Users change the settings of an industrial air ionizer with one push button on its front wall. This part passes the finger's push to a tactile switch on the circuit board inside.

- The wall is 2 mm thick with a 4.4 mm round hole. A label 0.25 mm thick lies on its outside, cut out to 5.8 mm.
- The switch's stem, 3.5 mm across, is on the hole's axis with its tip 1.5 mm behind the wall. It needs 3.2 N and moves 0.25 mm, then springs back.
- At rest the part must not load the switch. Pressed fully, it must still stand above the label.
- It can't be pulled out from the front.
- It is fitted from inside. The board then comes down from above, and the stem passes behind the part without catching.
- Inside the wall, a ledge runs 3.5 mm below the hole's axis.
- An infrared window fills an equal hole nearby; one tool for both would save money.
- 5,000 buttons and 5,000 windows a year, used at 0 to 50 °C.

A round plug with a flange does the whole job, and being round it needs no orientation at assembly.

The plug is 4.2 mm across, so it slides in the 4.4 mm hole with 0.1 mm of play all round. The flange is 6.2 mm across. It overlaps the hole's edge by 0.9 mm, which keeps the button in, and its 3.1 mm radius clears the ledge at 3.5 mm.

Being 1 mm thick, the flange leaves 1.5 − 1 = 0.5 mm to the switch, so the switch is unloaded at rest. Full travel is 0.5 + 0.25 = 0.75 mm. The nose stands 1.6 mm out of the wall, or 1.35 mm above the label, and still 0.6 mm when pressed. Its edge is rounded to 1 mm for the finger.

A 0.4 mm chamfer round the flange's back edge guides the switch's stem past as the board comes down.

The material is polycarbonate, because it can be tinted and still pass infrared. The same moulding then also serves as the window, from one tool parted at the flange.

The part in OpenSCAD (millimetres):

```openscad
// Button.

$fn = 96;

WALL = 2;
PLAY = 0.2;
FLANGE_T = 1;
BUTTON_D = 4.4;
BUTTON_PROUD = 1.6;
NOSE_R = 1;
RAMP = 0.4;  // ramp for the switch as the board goes in

// A flanged, round-nosed plug that stands proud of the wall.
module panel_plug(d, proud, ramp = 0) {
    r = d / 2;
    flange_r = r + 1;
    top = WALL + proud;

    rotate_extrude()
        polygon(concat(
            [
                [0, -FLANGE_T],
                [flange_r - ramp, -FLANGE_T],
                [flange_r, -FLANGE_T + ramp],
                [flange_r, 0],
                [r, 0]
            ],
            [for (i = [0 : 24])
                let (a = i * 90 / 24)
                [r - NOSE_R + NOSE_R * cos(a), top - NOSE_R + NOSE_R * sin(a)]],
            [[0, top]]
        ));
}

panel_plug(BUTTON_D - PLAY, BUTTON_PROUD, RAMP);
```
